Four control surfaces on each drone are moved by pushrods, and every one needs a lever, 400 a year. The surface is a plastic profile with a 9.5 mm nose radius about the hinge axis and flat flanks that close by 7.5° each toward the rear edge, 66 mm behind that axis. The pushrod's M3 screw must sit 24 mm below the axis, square to the chord, to match the servo's arm; the servo can push or pull with 83 N (2 N m at 24 mm) while the surface swings 25° either way, in rain and sun at -20 to 55 °C.

The screw's place and the flank's slope settle most of this lever. I sinter it in PA12 and paint it; foot and arm come out in one piece, and it is strong enough.

The foot is 18 mm wide, 1.6 mm thick and lies on the lower flank from 3 to 33 mm behind the axis. Those 540 mm² of glue see 0.15 MPa of shear when the rod pulls. It pulls 17 mm below them, so 1.4 N m also peels at the foot's ends: over 2700 mm³ that is 0.5 MPa, and still under 1 MPa with the rod slanting at full swing. Structural adhesive carries that, and the profile needs no holes.

The arm is a 3 mm triangular web. It starts 26 mm long at the foot and narrows forward to a 10 mm eye, directly under the hinge axis. With 83 N about 15 mm below the foot, the web's root sees 1.2 N m over 338 mm³, or 4 MPa. The rod runs beside the web on a 5.4 mm bush, 4.2 mm from the web's middle, and so twists it by 0.35 N m. Just above the eye, where the web is 15 mm wide, that gives 9 MPa of shear; with the rod's slant at full swing it comes to about 17 MPa in all. Sintered PA12 takes some 45 MPa, and about 30 MPa at 55 °C. The 3.2 mm hole bears 9 MPa under the screw.

The part in FreeCAD (millimetres):

```python
"""Horn."""

import math
import FreeCAD as App
import Part
from FreeCAD import Vector

BOND = 0.1
EDGE = 0.9                    # half the thickness of a trailing edge
FLAP_CHORD = 66
FLAP_NOSE = 9.5
ARM = 24
ARM_T = 3
FLAP_TAPER = math.asin((FLAP_NOSE - EDGE) / FLAP_CHORD)


def flank(y):
    return (y, y * math.tan(FLAP_TAPER) - FLAP_NOSE / math.cos(FLAP_TAPER) - BOND / 2)


def prism(points, width):
    """Extrude a (y, z) outline along x, centred on x = 0."""
    corners = [Vector(-width / 2, y, z) for y, z in points]
    face = Part.Face(Part.makePolygon(corners + corners[:1]))
    return face.extrude(Vector(width, 0, 0))


plate = prism([flank(3), flank(33), (33, flank(33)[1] - 1.6), (3, flank(3)[1] - 1.6)], 18)

arm = prism([(4, flank(4)[1] - 1), (30, flank(30)[1] - 1), (3, 1 - ARM - 4), (-4, 1 - ARM)], ARM_T)
eye = Part.makeCylinder(5, ARM_T, Vector(-ARM_T / 2, 0, -ARM), Vector(1, 0, 0))
hole = Part.makeCylinder(1.6, 2 * ARM_T, Vector(-ARM_T, 0, -ARM), Vector(1, 0, 0))

horn = plate.multiFuse([arm, eye]).cut(hole).removeSplitter()

result = horn
Part.show(result)
```
